A survey drone's tail plugs into two booms and must be drawn home and released by hand, without a tool. On the boom side is a socket with an M22 × 1 outside thread, 9 mm long from its mouth, then a 3 mm wide groove of 20 mm diameter with a 1.5 mm O-ring, then a 22 mm land 3 mm long. On the tail side, a flange of 20.4 mm diameter and 3 mm thickness bears on the socket's mouth, and a 17.9 mm tube runs aft from it. The joint shakes at about 65 Hz in hover and must not work loose; someone may pull on the tail with 100 N. We need 80 a year.

A ring nut that hooks behind the flange pulls the joint together along its axis, so I turn one from 7075-T6 bar, 27 mm in diameter and 20 mm long, and knurl it for fingers.

At the back a 3 mm lip with an 18.4 mm bore clears the tube and catches the flange on a ring of 61 mm². A 100 N pull is 1.6 MPa there. The lip can't pass the flange, so the nut goes on the tube before the flange is fixed and can't get lost in the field.

In front of the flange's recess come 9 mm of M22 × 1 thread, the full length of the socket's. Then a plain 5 mm skirt of 22.4 mm bore slides over the O-ring. It leaves 1.2 mm for the 1.5 mm cord, a squeeze of 20%, and that friction holds the nut against vibration. The skirt's mouth is tapered so that it rides over the ring without cutting it.

The model, in OpenSCAD:

```openscad
// Tail nut.

$fn = 96;

COUPLING_THREAD = 22;
PLUG_FLANGE = 3;
RING_NUT_D = 27;
RING_NUT_SKIRT = 5;
RING_NUT_THREAD = 9;
RING_NUT_LIP = 3;
RING_NUT_LIP_BORE = 18.4;
RING_NUT_RELIEF_D = 22.4;

// A round piece from its half section, as [diameter, z].
module turned(profile) {
    rotate_extrude()
        polygon([for (p = profile) [p[0] / 2, p[1]]]);
}

mouth = -RING_NUT_THREAD - RING_NUT_SKIRT;
back = PLUG_FLANGE + RING_NUT_LIP;

turned([
    [RING_NUT_RELIEF_D + 1, mouth],
    [RING_NUT_D - 1.6, mouth],
    [RING_NUT_D, mouth + 0.8],
    [RING_NUT_D, back - 0.8],
    [RING_NUT_D - 1.6, back],
    [RING_NUT_LIP_BORE, back],
    [RING_NUT_LIP_BORE, PLUG_FLANGE],
    [RING_NUT_RELIEF_D, PLUG_FLANGE],
    [RING_NUT_RELIEF_D, 0],
    [COUPLING_THREAD, 0],
    [COUPLING_THREAD, 0.2 - RING_NUT_THREAD],
    [RING_NUT_RELIEF_D, -RING_NUT_THREAD],
    [RING_NUT_RELIEF_D, mouth + 1.4]
]);
```
